We need the front half of a wind generator's closed housing, 3,000 a year. Depths run inwards from its flat front face; angles run clockwise from 3 o'clock, seen from the front.

- Stator core: 172 mm across, end face at 27.4 mm outside a 156 mm circle and at 27 mm inside it. Eight round notches of 7.2 mm in its edge, every 45 degrees from 0, let the shell screws pass. It must slide in.
- Rim: at 48.8 mm, against a flat gasket 172 to 179 mm across. At eight places on the 172 mm screw circle, every 45 degrees from 0, it loops outwards in rounds 7.2 to 14.2 mm across.
- Bearing 47 x 14 mm: from -7.95 to 6.05 mm, sliding. A 47 x 1.75 circlip ahead of it takes a 300 N forward pull.
- Six M6 shell screws on a 172 mm circle at 0, 90, 180, 225, 270 and 315 degrees, 10 mm heads seated at 21 mm.
- Two M6 mounting screws at 45 and 135 degrees on that circle, entering the face by 12.4 mm.
- Coil ends reach 6.7 mm depth, out to 76.3 mm radius.

Braking puts 50 N m through the housing. Keep within 210 mm across. Rain and dust, IP55.

This is a cup with many bosses and two precise seats. I die cast it in aluminium A380, turn the seats in one chucking so that bearing and core share an axis, and powder coat it.

The face is 3.5 mm thick, which leaves 3.2 mm to the coil ends. Eight ribs stiffen it round the bearing neck. The drum is 181 mm across, and with 17 mm rim bosses the shell measures 189 mm.

The core seat is 172.05 mm, 0.05 mm free. The core's end rests on the inner bosses.

A hub 12 mm high holds the front of the bearing and the circlip groove, 49.5 x 1.85 mm. The lip ahead of the groove is 2.2 mm: 300 N over π x 49.5 x 2.2 mm is 0.9 MPa in shear.

Counterbores 21 mm deep sink the shell screws' heads, with 5.9 mm of metal under them. These holes run right through, so thread locker under the heads seals them. The mounting threads are tapped 14 mm deep and blind, so no water passes them.

CAD program (FreeCAD, mm):

```python
"""Front shell."""

import math
import FreeCAD as App
import Part
from FreeCAD import Vector

BODY_L, SEAM = 100, 2.4
SHELL_L = (BODY_L - SEAM) / 2
SHELL_D, BOSS_D = 181, 17  # at the rim
BOSSES, BOSS_CIRCLE = 8, 172
BOSS_ANGLES = [i * 360 / BOSSES for i in range(BOSSES)]
FOOT_ANGLES = (45, 135)  # the two lower bosses, clockwise from +x
SCREW_ANGLES = [a for a in BOSS_ANGLES if a not in FOOT_ANGLES]
SINK_D, SINK_DEPTH = 12.5, 21  # counterbores of the front shell
FOOT_TAP, FOOT_DRILL, FOOT_FLOOR = 14, 16, 21  # the blind holes in the lower bosses and the wall behind them
HUB_H, HUB_TOP_D, HUB_FOOT_D = 12, 60, 72
HUB_ROUND, HUB_BLEND, HUB_MOUTH_D = 3, 4, 47.4
DRAFT_OUT, DRAFT_IN, DRAFT_PIN = 0.75, 1.5, 2
STOCK, BLEND, EDGE_ROUND = 0.5, 1.5, 0.6
WALL, HUB_WEB, WEB_D = 3.5, 3, 37
INNER_BOSS_D, CHANNEL_D, PILOT_D = 15, 9, 4.6
NECK_D, NECK_Z = 57, 12  # bearing neck inside the shell
HOLLOW_Z, HOLLOW_FLOOR_D, HOLLOW_D = -3, 63, 69  # between neck and hub
RIB_T, RIB_END_R, RIB_END_H, RIB_SLOPE, RIB_BLEND = 3.5, 56, 2, 8, 0.8
SCREW_D, TAP_DRILL_D, CLEAR_D = 6, 5, 6.6  # ISO M6, ISO 273 clearance
BEARING_D = 47
CLIP_GROOVE_D = 49.5
CLIP_GROOVE_W = 1.85
CLIP_EDGE = 2.2
CLIP_Y = -HUB_H + CLIP_EDGE
SEAT_FLOOR_Z = -HUB_H + HUB_WEB + STOCK
STATOR_D = 172
STATOR_PLAY = 0.05
LAND_L = 45.2
LEDGE_Z = (BODY_L - LAND_L) / 2
CHANNEL_Z = LEDGE_Z - STOCK
LEAD_IN = 0.5
RELIEF = 0.4
Z_AXIS = Vector(0, 0, 1)


def tan(degrees):
    return math.tan(math.radians(degrees))


def polar(r, degrees, z=0):
    return Vector(r * math.cos(math.radians(degrees)), r * math.sin(math.radians(degrees)), z)


def bosses(shape, angles):
    """Copies of a shape on the bosses, each with its +x side towards the shell's axis."""
    shape = shape.translated(Vector(-BOSS_CIRCLE / 2, 0, 0))
    return [shape.rotated(Vector(), Z_AXIS, angle + 180) for angle in angles]


def drafted(d, z, length, draft=DRAFT_PIN):
    """A round of diameter d at height z that narrows by the draft over a length, upward or downward."""
    radii = d / 2, d / 2 - abs(length) * tan(draft)
    return Part.makeCone(*(radii if length > 0 else radii[::-1]), abs(length), Vector(0, 0, min(z, z + length)))


def edges_at(part, z):
    return [e for e in part.Edges if abs(e.BoundBox.ZMin - z) < 0.01 and abs(e.BoundBox.ZMax - z) < 0.01]


def touches(edge, shape):
    """Whether the middle of an edge lies on a shape."""
    middle = edge.valueAt((edge.FirstParameter + edge.LastParameter) / 2)
    return Part.Vertex(middle).distToShape(shape)[0] < 0.01


def outline(z, r, boss_r, blend, side, inset=0):
    """A round with blended bosses that stand out of it (side 1) or cut into it (side -1)."""
    r, boss_r, blend = r - inset, boss_r - side * inset, blend + side * inset
    boss = Vector(BOSS_CIRCLE / 2, 0, z)
    blend_r = r + side * blend
    angle = math.degrees(math.acos(
        (blend_r ** 2 + boss.x ** 2 - (boss_r + blend) ** 2) / (2 * blend_r * boss.x)))
    centre = polar(blend_r, angle, z)
    on_round = polar(r, angle, z)
    on_boss = boss + (centre - boss) * (boss_r / (boss_r + blend))
    middle = centre + (on_round + on_boss - centre * 2).normalize() * blend
    half = [on_boss, middle, on_round]
    points = [Vector(p.x, -p.y, z) for p in half[::-1]]
    points += [Vector(boss.x + side * boss_r, 0, z), *half, polar(r, 180 / BOSSES, z)]
    points = [App.Rotation(Z_AXIS, a).multVec(p) for a in BOSS_ANGLES for p in points]
    points.append(points[0])
    return Part.Wire([Part.Arc(*points[i:i + 3]).toShape() for i in range(0, len(points) - 1, 2)])


def slot(z, r):
    """The outline of a rib at height z, with ends of radius r."""
    start, end = NECK_D / 2 - WALL, RIB_END_R
    a, b = Vector(start, -r, z), Vector(end, -r, z)
    c, d = Vector(end, r, z), Vector(start, r, z)
    return Part.Wire([
        Part.LineSegment(a, b).toShape(),
        Part.Arc(b, Vector(end + r, 0, z), c).toShape(),
        Part.LineSegment(c, d).toShape(),
        Part.Arc(d, Vector(start - r, 0, z), a).toShape(),
    ])


def shell_outside(sink_depth):
    """The outer form of both shells as cast: drum, rim bosses with their recesses, and hub."""
    height = SHELL_L + STOCK
    rim = SHELL_D / 2, BOSS_D / 2, BLEND, 1
    outside = Part.makeLoft([outline(0, *rim, height * tan(DRAFT_OUT)), outline(height, *rim)], True, True)
    outside = outside.makeFillet(EDGE_ROUND, edges_at(outside, 0))
    hub = Part.makeCone(HUB_TOP_D / 2, HUB_FOOT_D / 2, HUB_H, Vector(0, 0, -HUB_H))
    outside = outside.fuse(hub).removeSplitter()
    outside = outside.makeFillet(HUB_ROUND, edges_at(outside, -HUB_H))
    outside = outside.makeFillet(HUB_BLEND, [max(edges_at(outside, 0), key=lambda e: e.Length)])
    outside = outside.cut(bosses(drafted(SINK_D, 0, sink_depth), SCREW_ANGLES))
    outside = outside.makeFillet(0.5, edges_at(outside, sink_depth))
    return outside.cut(bosses(drafted(PILOT_D, 0, FOOT_DRILL), FOOT_ANGLES))


def shell_room(pilot_l):
    """The hollow of both shells as cast, between wall, bosses, ribs and bearing neck."""
    ledge = LEDGE_Z + STOCK
    wall_d = STATOR_D - 2 * STOCK - 2 * (SHELL_L - LEDGE_Z) * tan(DRAFT_OUT)
    floor = wall_d / 2, INNER_BOSS_D / 2, 2 * BLEND, -1
    room = Part.makeLoft([outline(WALL, *floor, (ledge - WALL) * tan(DRAFT_IN)), outline(ledge, *floor)], True, True)
    room = room.makeFillet(BLEND, edges_at(room, WALL))
    room = room.fuse(drafted(STATOR_D - 2 * STOCK, SHELL_L + STOCK, LEDGE_Z - SHELL_L, DRAFT_OUT))
    # the screws pass the stator in half-open channels
    room = room.fuse(bosses(drafted(CHANNEL_D, SHELL_L + STOCK, CHANNEL_Z - SHELL_L - STOCK), SCREW_ANGLES))
    room = room.fuse(bosses(drafted(PILOT_D, CHANNEL_Z, -pilot_l), SCREW_ANGLES))
    # here the channels only core out the bosses
    room = room.fuse(bosses(drafted(CHANNEL_D, SHELL_L + STOCK, FOOT_FLOOR - SHELL_L - STOCK), FOOT_ANGLES))
    # hollow under the hub's cone
    room = room.fuse(Part.makeCone(HOLLOW_FLOOR_D / 2, HOLLOW_D / 2, WALL - HOLLOW_Z, Vector(0, 0, HOLLOW_Z)))
    room = room.removeSplitter()
    room = room.cut(drafted(NECK_D, HOLLOW_Z, NECK_Z - HOLLOW_Z))
    room = room.makeFillet(BLEND, edges_at(room, HOLLOW_Z))
    room = room.makeFillet(2 * BLEND, [max(edges_at(room, WALL), key=lambda e: e.Length)])

    rib_h = NECK_Z - HOLLOW_Z
    rib_z = HOLLOW_Z - 1
    rib = Part.makeLoft([slot(rib_z, RIB_T / 2), slot(rib_z + rib_h, RIB_T / 2 - rib_h * tan(DRAFT_PIN))], True, True)
    top_z = WALL + RIB_END_H + RIB_END_R * tan(RIB_SLOPE)  # of the rib's slope, at the axis
    far = SHELL_D / 2
    below = Part.Face(Part.makePolygon([
        Vector(0, -RIB_T, rib_z - 1),
        Vector(far, -RIB_T, rib_z - 1),
        Vector(far, -RIB_T, top_z - far * tan(RIB_SLOPE)),
        Vector(0, -RIB_T, top_z),
        Vector(0, -RIB_T, rib_z - 1),
    ])).extrude(Vector(0, 2 * RIB_T, 0))
    rib = rib.common(below)
    ribs = [rib.rotated(Vector(), Z_AXIS, angle) for angle in BOSS_ANGLES]

    # blend the ribs where they meet the walls and floors, but not along their own edges
    all_ribs, walls = Part.Compound(ribs), Part.Compound(room.Faces)
    room = room.cut(ribs)
    room = room.makeFillet(RIB_BLEND, [e for e in room.Edges if touches(e, all_ribs) and touches(e, walls)])
    room = room.fuse(drafted(BEARING_D - STOCK, NECK_Z, SEAT_FLOOR_Z + STOCK - NECK_Z, DRAFT_IN))
    return room.fuse(drafted(WEB_D, SEAT_FLOOR_Z + STOCK, -2 * STOCK, 30))


def front_casting():
    casting = shell_outside(SINK_DEPTH).cut(shell_room(CHANNEL_Z - SINK_DEPTH))
    return casting.cut(drafted(HUB_MOUTH_D, -HUB_H, HUB_WEB + 2 * STOCK, 20))  # the open hub, with its lead-in


def seat_profile(d, mouth, floor, relief=0):
    """(r, z) of a bored seat from its lead-in down to its floor, where a relief may clear a sharp edge."""
    r = d / 2
    corner = [(r, floor + 8 * relief), (r + relief, floor + 4 * relief), (r + relief, floor)] if relief else [(r, floor)]
    return [(r + LEAD_IN, mouth), (r, mouth - LEAD_IN), *corner]


FRONT_SEATS = seat_profile(STATOR_D + STATOR_PLAY, SHELL_L, LEDGE_Z, RELIEF), seat_profile(BEARING_D, NECK_Z, -HUB_H)


def machined(casting, seats):
    """Rim, stator seat and bearing seat, cut in one chucking; then the threads for the bracket."""
    shell = casting.cut(Part.makeCylinder(SHELL_D, 2 * STOCK, Vector(0, 0, SHELL_L)))
    for seat in seats:
        profile = [(0, seat[-1][1]), *seat[::-1], (0, seat[0][1]), (0, seat[-1][1])]
        face = Part.Face(Part.makePolygon([Vector(r, 0, z) for r, z in profile]))
        shell = shell.cut(face.revolve(Vector(), Z_AXIS, 360))
    # tapped blind, so that no water passes the bracket screws
    shell = shell.cut(bosses(Part.makeCylinder(SCREW_D / 2, FOOT_TAP), FOOT_ANGLES))
    return shell.cut(bosses(Part.makeCylinder(TAP_DRILL_D / 2, FOOT_DRILL), FOOT_ANGLES))


shell = machined(front_casting(), FRONT_SEATS)
shell = shell.cut(bosses(Part.makeCylinder(CLEAR_D / 2, SHELL_L), SCREW_ANGLES))
shell = shell.cut(Part.makeCylinder(CLIP_GROOVE_D / 2, CLIP_GROOVE_W, Vector(0, 0, CLIP_Y)))

result = shell
Part.show(result)
```
